This arm pushes on the inner wall of a car's front tyre to centre the axle. Take as datum the middle of the end edge of its carrier plate, at the height of the running surface; x points to the tyre, y along the lane.

The carrier is a steel plate, 120 mm wide, at z 9 to 24, and it ends at x 0. End pieces that lead the tyre in and close the arm sit at y −530 and +530. The tyre bears at y 140 with up to 4.7 kN. Its inner wall can be as near as x 117 when the arm is drawn in.

The wheel's rim comes down to z 72, and the arm goes under it; keep at least 30 mm away. The floor is at z 0 and mustn't be touched. Wet, gritty surroundings. We build 24 a year.

Floor and rim leave little height, so the arm is low and wide: rectangular tube, 30 high × 60 × 4 mm, in S235. Set at z 6 to 36, it stays 6 mm above the floor and 36 mm below the rim.

The push bends it sideways, where the tube is 60 mm deep. From the carrier's edge to the tyre is 140 − 60 = 80 mm, so the moment is 4,700 × 80 = 376 N m. With about 8,200 mm³ of section modulus after the rounded corners, the stress is 46 MPa.

The tube is sawn square to 1,060 mm, ready for the end pieces to be welded on. Welding closes it, so a 5 mm vent in the underside, 265 mm from the middle, lets hot air out. Facing down, it collects no water.

The part in FreeCAD (millimetres):

```python
"""Low arm, drawn about its own middle: x points up, y to the tyre and z along the lane.

The origin lies at x 30, y 0, z 21 from the brief's datum.
"""

import FreeCAD as App
import Part
from FreeCAD import Vector

X = Vector(1, 0, 0)
ARM_SIDE = 60
ARM_L = 1060
LOW_ARM_H, LOW_ARM_WALL = 30, 4  # low enough to go under the wheel's rim


def rounded_bar(w, h, radius, length):
    """A bar along z about the origin, with its four long edges rounded."""
    bar = Part.makeBox(w, h, length, Vector(-w / 2, -h / 2, -length / 2))
    long_edges = [e for e in bar.Edges if e.BoundBox.ZLength > length / 2]
    return bar.makeFillet(radius, long_edges)


def box_tube(w, h, wall, length):
    outside = rounded_bar(w, h, 2 * wall, length)
    inside = rounded_bar(w - 2 * wall, h - 2 * wall, wall, length)
    return outside.cut(inside)


height = LOW_ARM_H
wall = LOW_ARM_WALL

arm = box_tube(height, ARM_SIDE, wall, ARM_L)
vent = Part.makeCylinder(5 / 2, 2 * wall, Vector(-height / 2 - wall / 2, 0, ARM_L / 4), X)
arm = arm.cut(vent)

result = arm
Part.show(result)
```
